On each side of a teaching tractor one small gear drives both wheels. Design that gear; 400 a year.

From its axis, the rear wheel's axis is 69.9 mm away and the front wheel's 41.25 mm. Both wheels are flat wooden gears, 7 mm thick, in one plane: 40 and 20 teeth, module 2.75, pressure angle 20°, profile shifts −0.1 and −0.55. The rear wheel must turn at a quarter of this gear's speed, the front wheel at half.

The drive comes through a hub 12 mm across, whose end bears on the gear's inner face. From it stands a rectangular key, 7 × 5.5 mm and 7 mm long, with a screw and an 8 mm washer at its end. Torque is 0.057 N m at most, at 88 rpm. A fixed plate lies 8.5 mm outside the gear's inner face; a 15.5 mm hole in it, on the gear's axis, clears the washer and the screw's head. Dry rooms only.

The two ratios fix the count at ten teeth. So few teeth at 20° would be undercut at the root, so I shift the profile by +0.4, which nearly removes this. The tip radius becomes 17.6 mm, and the teeth are 5 mm thick at the pitch circle.

The load is small: 57 N mm / 13.75 mm = 4.1 N on a tooth. Plywood carries that, and at 7 mm it matches the wheels' thickness and the key's length. It also leaves 1.5 mm to the fixed plate.

A laser cuts teeth and bore in one setting, so they stay true to each other. The bore is a rectangle of 7.2 × 5.7 mm, 0.2 mm larger than the key, and at least 6.8 mm of wood remains between its corners and the tooth roots. The tooth gaps have round roots, which avoids a sharp corner where a tooth bends.

The model, in FreeCAD:

```python
"""Pinion."""

from math import acos, cos, degrees, pi, radians, sin, tan
import FreeCAD as App
import Part
from FreeCAD import Vector

SHEET = 7  # set to each batch's measured thickness, 6.4 to 7.4
PUSH_FIT = 0.2
MODULE, PRESSURE_ANGLE, DEDENDUM, TOOTH_THINNING = 2.75, 20, 1.25, 0.1
PINION_TEETH, PINION_SHIFT = 10, 0.4
ROOT_ROUND = 1.2  # height of the round root of a tooth gap
KEY_L = 7
KEY_W = 5.5


def polar(r, angle):
    return Vector(r * cos(radians(angle)), r * sin(radians(angle)), 0)


def gear(teeth, shift):
    """Involute teeth with round roots; one tooth points along +x."""
    pitch_r, alpha = MODULE * teeth / 2, radians(PRESSURE_ANGLE)
    base_r, tip_r, root_r = pitch_r * cos(alpha), pitch_r + MODULE * (1 + shift), pitch_r - MODULE * (DEDENDUM - shift)
    thickness = MODULE * (pi / 2 + 2 * shift * tan(alpha)) - TOOTH_THINNING
    foot_r = root_r + ROOT_ROUND
    flank_r, step = max(base_r, foot_r), 360 / teeth
    middle_r = (flank_r + tip_r) / 2

    def flank(r, centre, side):
        roll = acos(min(base_r / r, 1))
        return polar(r, centre + side * degrees(thickness / (2 * pitch_r) + tan(alpha) - alpha - tan(roll) + roll))

    edges = []
    for k in range(teeth):
        centre = k * step
        if foot_r < flank_r:
            edges.append(Part.LineSegment(flank(foot_r, centre, -1), flank(flank_r, centre, -1)).toShape())
        edges.append(Part.Arc(*(flank(r, centre, -1) for r in (flank_r, middle_r, tip_r))).toShape())
        edges.append(Part.Arc(flank(tip_r, centre, -1), polar(tip_r, centre), flank(tip_r, centre, 1)).toShape())
        edges.append(Part.Arc(*(flank(r, centre, 1) for r in (tip_r, middle_r, flank_r))).toShape())
        if foot_r < flank_r:
            edges.append(Part.LineSegment(flank(flank_r, centre, 1), flank(foot_r, centre, 1)).toShape())
        edges.append(
            Part.Arc(
                flank(foot_r, centre, 1), polar(root_r, centre + step / 2), flank(foot_r, centre + step, -1)
            ).toShape()
        )
    return Part.Face(Part.Wire(edges))


# It lies behind the fixed plate's hole
part = gear(PINION_TEETH, PINION_SHIFT).extrude(Vector(0, 0, SHEET))
key_l, key_w = KEY_L + PUSH_FIT, KEY_W + PUSH_FIT
part = part.cut(Part.makeBox(key_l, key_w, SHEET, Vector(-key_l / 2, -key_w / 2, 0)))

result = part
Part.show(result)
```
